One hand knob clamps the washing head of a laboratory instrument to its arm; gloved users loosen it by a turn to take the head off. Design the grip, not the steel stud in it.

- Datum: the stud's axis, at the arm's top face.
- The stud has a collar 14 mm across and 4 mm high, which bears on the arm, then a plain round shank of 7 mm up to z 24.5. The grip is fixed to the shank for good.
- Tightening torque: 600 N mm by fingertips, with no more than 15 N on each side.
- Three adjusting screws stand 4 mm out of the arm, two at 20.6 mm and one at 26 mm from the axis. The grip must turn freely over them.
- Room: 60 mm across, up to z 35.
- Spray of salt buffer, 70% ethanol, wet gloves.
- 500 a year.

Fifteen newtons a side sets the diameter: 600 N mm across 48 mm needs 12.5 N. The adjusting screws then set the form. A straight knob of that size would sit on two of them, so I make a mushroom: a hub about 15 mm across, and a cap whose rim starts 17 mm above the arm. Fingers also reach under the rim.

A smooth rim would miss the 15 N in wet gloves: at a friction of 0.3, 12.5 N of turning force takes a squeeze of 42 N a side. So the rim has eight upright ribs for the fingertips to push on, 2 mm wide, 2 mm proud of the rim and running from z 17 to z 23. Against their flanks the turning force is a plain push of at most 12.5 N a side, within the 15 N. They make the grip 52 mm across, within the room.

Polypropylene stands buffer and ethanol, and is moulded straight round the shank. The mould's core, which shapes hub and hollow, draws off downwards over the stud's 14 mm collar, and a hub 13 mm across at its foot would be 1 mm too narrow to let it pass. So the hub is 14.4 mm across at its foot and widens to 15 mm under the cap. The clamping pull runs from thread to collar in steel, so the plastic carries only torque.

The cap is domed, 28 mm high, and hollow from below, with a wall of about 3 mm. That is near the hub's wall of 3.7 to 4 mm, and keeps sink marks small.

The shank is round, so torque relies on the plastic's grip: 600 / (3.5 x 451 mm²) = 0.4 MPa of shear. But polypropylene does not bond to steel, so on a plain shank only its shrinkage holds: at a friction of 0.2 that takes a lasting pressure of 2 MPa, which creep can use up, and then the grip spins or pulls off. So I ask the stud's designer for a diamond knurl of 0.8 mm pitch over the shank's whole length, 7 mm across its crests, to which the bore here is drawn. The plastic must then shear to slip, and for that 0.4 MPa is low, but it needs a test after ageing.

The model, in CadQuery:

```python
"""Clamp knob."""

import cadquery as cq

KNOB_R, KNOB_RIM, COLLAR = 24, 17, 4
SHANK_R, SHANK_TOP = 3.5, 24.5


def clamp_knob_shape():
    """The mushroom's outside, and the room under its cap."""
    outside = (
        cq.Workplane("XZ")
        .moveTo(KNOB_R - 0.06, KNOB_RIM + 3.5)
        .radiusArc((9, 28), -32)
        .lineTo(8.6, 27.5)
        .lineTo(0, 27.5)
        .lineTo(0, COLLAR)
        .lineTo(7.2, COLLAR)  # wider than the stud's collar, so that the mould's core draws off
        .lineTo(7.4, KNOB_RIM)
        .lineTo(KNOB_R, KNOB_RIM)
        .close()
        .revolve(360, (0, 0), (0, 1))
    )
    hollow = (
        cq.Workplane("XZ")
        .moveTo(KNOB_R - 2.8, KNOB_RIM + 2)
        .radiusArc((7.5, 25), -29)
        .lineTo(7.4, KNOB_RIM)
        .lineTo(KNOB_R - 2.7, KNOB_RIM)
        .close()
        .revolve(360, (0, 0), (0, 1))
    )
    # ribs for the fingertips, 2 proud of the rim; their inner ends lie within the cap
    ribs = cq.Workplane("XY", origin=(0, 0, KNOB_RIM)).polarArray(KNOB_R - 1, 0, 360, 8).rect(6, 2).extrude(6, taper=1)
    return outside.union(ribs), hollow


outside, hollow = clamp_knob_shape()
# the stud's shank, over the crests of its knurl
shank = cq.Workplane("XY", origin=(0, 0, COLLAR)).circle(SHANK_R).extrude(SHANK_TOP - COLLAR)
knob = outside.cut(hollow).cut(shank)

result = knob
```
